To keep the same gear flanks touching in a dial gauge, a spiral spring must load the pointer shaft with about 0.005 N·mm at rest and no more than 0.010 N·mm after the shaft has turned 262 degrees anticlockwise, since more would make the dry pivots drag. From the shaft's axis, its inner end is held in a slit collet between 0.95 and 1.8 mm radius, and its outer end passes straight through a 1.1 mm cross hole in a 3 mm pillar, along a line 7.0 mm from the axis, where a taper pin wedges it. A second 3 mm pillar stands 8.05 mm from the axis, the coils must never touch each other in 25,000 cycles at -20 to 60 °C, and 100,000 springs are needed a year.

The torque may rise by only 0.005 N·mm over 262 degrees, or 4.57 rad, which asks for 0.0011 N·mm per radian. Phosphor bronze strip, 0.05 mm thick and 0.15 mm high, gives this with 151 mm of coil: 105,000 x 1.56e-6 / 151 = 0.0011. Wound 250 degrees at assembly, it supplies the 0.005 N·mm at rest.

The flat wire is coiled and heat set tighter than it is drawn: 2.0 mm radius in the first half turn, 4.3 mm in the twelfth and 5.1 mm in the last. The 250 degrees of winding then open it to the drawn shape, in which it sits at rest. At full travel the bending stress is 0.0097 / (0.15 x 0.05² / 6) = 155 MPa, low for spring bronze, though the 25,000 cycles are still to be tested.

Six turns grow by 0.5 mm each, which leaves 0.45 mm between the coils at rest. They run outward anticlockwise, so the shaft's rotation opens them instead of crowding them. A wider last half turn steps out from 5 to 7 mm to reach the pillar.

The tighter set keeps the opened coil off the second pillar, whose near side is 8.05 - 1.5 = 6.55 mm from the axis. Heat set to the drawn shape itself, the spring would be opened by winding and travel together, 512 degrees or 8.94 rad. That takes 8.94 / 151 = 0.059 per mm off the curvature, so the end of the sixth turn would open from 4.875 mm radius to about 1 / (1 / 4.875 - 0.059) = 6.8 mm and strike the pillar, about 0.3 mm too far out. With the winding already in the drawn shape, only the travel opens it further. This takes off 4.57 / 151 = 0.030 per mm, and the same coil reaches about 1 / (1 / 4.875 - 0.030) = 5.7 mm, over 0.8 mm clear. Held at both ends, the coils open somewhat off centre, so this gap and those between the coils are still to be looked at on the first movement at full travel.

The inner end is a 0.85 mm straight tang for the collet. The outer end is a 3.5 mm straight tail, which shows about 0.35 mm on each side of the pillar.

The part in CadQuery (millimetres):

```python
"""Hairspring, drawn as it sits at rest, already wound. The shaft's anticlockwise turn opens the coils."""

import cadquery as cq

TANG_L = 0.85
TANG_R = 0.15
HAIR_T = 0.05
HAIR_W = 0.15
HAIR_R = 2
HAIR_PITCH = 0.5
HAIR_TURNS = 6
HAIR_END_R = 7
HAIR_TAIL = 3.5
HAIR_PRELOAD = 250  # degrees, wound on at assembly
TANG = (HAIR_R - TANG_R - TANG_L, 0)
HAIR_COILS = [HAIR_R + HAIR_PITCH * (2 * k + 1) / 4 for k in range(2 * HAIR_TURNS)] + [(HAIR_R + HAIR_PITCH * HAIR_TURNS + HAIR_END_R) / 2]
# Radii to heat set, each over the same length of strip as its drawn half turn; the preload opens them to HAIR_COILS
HAIR_SET = [1 / (1 / r + HAIR_PRELOAD / 180 / sum(HAIR_COILS)) for r in HAIR_COILS]

run = cq.Workplane("XY").moveTo(*TANG).line(TANG_L, 0).tangentArcPoint((TANG_R, TANG_R))
for k, r in enumerate(HAIR_COILS):
    run = run.tangentArcPoint((2 * r if k % 2 else -2 * r, 0))
run = run.line(0, -HAIR_TAIL).wire()

spring = cq.Workplane("YZ", origin=(*TANG, 0)).rect(HAIR_T, HAIR_W).sweep(run)

result = spring
```
